Please design the rear leg of a steel table frame, one shape for left and right. Two per frame make 600 a year.

It stands between a foot plate, 52 mm square with an M10 through hole in its middle that vents the leg, and a top plate, 86 × 62 mm, which are 581.8 mm apart. Heights from the leg's lower end:
- 144 mm: centre of the side brace, a 50.8 mm square tube that meets the front face.
- 104 and 184 mm: two M8 × 70 bolts, crosswise, holding the rear brace to the leg's inner side. Its flange is 50.8 mm wide and 6 mm thick and must lie flat.

Each bolt runs in a steel sleeve, 13 mm outside, that passes right through the leg and ends flush with both sides. One 1.6 mm washer and a 6.8 mm nut complete the bolt, so the leg can be at most 55 mm thick there.

The leg carries 750 N from the top and about 160 N of frame weight, and it takes sideways knocks. Indoors, wiped with diluted alcohol.

Square tube gives flat faces for both braces, and 50.8 mm matches their width, so the side brace's walls line up with the leg's. It also keeps within the 55 mm that the bolts allow and inside the foot plate's outline. I saw it from S235 stock with a 3.18 mm wall and cut the ends square for welding to the plates.

The weight is a small load. Across a bolt hole about 500 mm² of steel remains, so 910/500 = 1.8 MPa. The closed section is there for stiffness against knocks.

Tightening an M8 bolt across a hollow tube would dent its walls, which is why the sleeves take the clamping force. Their holes are 13.3 mm, an easy fit for 13 mm, and go through both walls.

Each hole is bevelled to 17 mm on the outside. The weld sits in that bevel and can be dressed flush, so the brace's flange lies flat. The holes are drilled in a jig, and the leg is powder coated after welding.

The part in FreeCAD (millimetres):

```python
"""Rear leg."""

import FreeCAD as App
import Part
from FreeCAD import Vector

TOP = 690
BEAM_H = 76.2
PLATE_T = 6
UNDER = TOP - BEAM_H
LEG = 50.8
LEG_R = 4
LEG_WALL = 3.18
PAD_T = 20
LEG_TOP = UNDER - PAD_T - PLATE_T
LEG_L = LEG_TOP - PLATE_T
BRACE_Z = 150
BOLT_PITCH = 80
CRUSH_HOLE = 13.3
CRUSH_BEVEL = 17


def rounded_rectangle(w, h, r):
    x, y = w / 2, h / 2
    up = Vector(0, 0, 1)
    return Part.Face(Part.Wire([
        Part.makeLine(Vector(r - x, -y, 0), Vector(x - r, -y, 0)),
        Part.makeCircle(r, Vector(x - r, r - y, 0), up, 270, 360),
        Part.makeLine(Vector(x, r - y, 0), Vector(x, y - r, 0)),
        Part.makeCircle(r, Vector(x - r, y - r, 0), up, 0, 90),
        Part.makeLine(Vector(x - r, y, 0), Vector(r - x, y, 0)),
        Part.makeCircle(r, Vector(r - x, y - r, 0), up, 90, 180),
        Part.makeLine(Vector(-x, y - r, 0), Vector(-x, r - y, 0)),
        Part.makeCircle(r, Vector(r - x, r - y, 0), up, 180, 270),
    ]))


def tube_section(w, h, wall, r):
    outer = rounded_rectangle(w, h, r)
    inner = rounded_rectangle(w - 2 * wall, h - 2 * wall, r - wall)
    return outer.cut(inner).Faces[0]


LEG_SECTION = tube_section(LEG, LEG, LEG_WALL, LEG_R)
BOLT_HEIGHTS = [BRACE_Z - BOLT_PITCH / 2, BRACE_Z + BOLT_PITCH / 2]

leg = LEG_SECTION.extrude(Vector(0, 0, LEG_L))
bevel_depth = (CRUSH_BEVEL - CRUSH_HOLE) / 2  # 90 degree countersink
for z in BOLT_HEIGHTS:
    # One bore through both walls, countersunk from each side
    leg = leg.cut(Part.makeCylinder(CRUSH_HOLE / 2, LEG + 2, Vector(-LEG / 2 - 1, 0, z - PLATE_T), Vector(1, 0, 0)))
    for s in (-1, 1):
        leg = leg.cut(Part.makeCone(CRUSH_BEVEL / 2, CRUSH_HOLE / 2, bevel_depth,
                                    Vector(s * LEG / 2, 0, z - PLATE_T), Vector(-s, 0, 0)))

result = leg
Part.show(result)
```
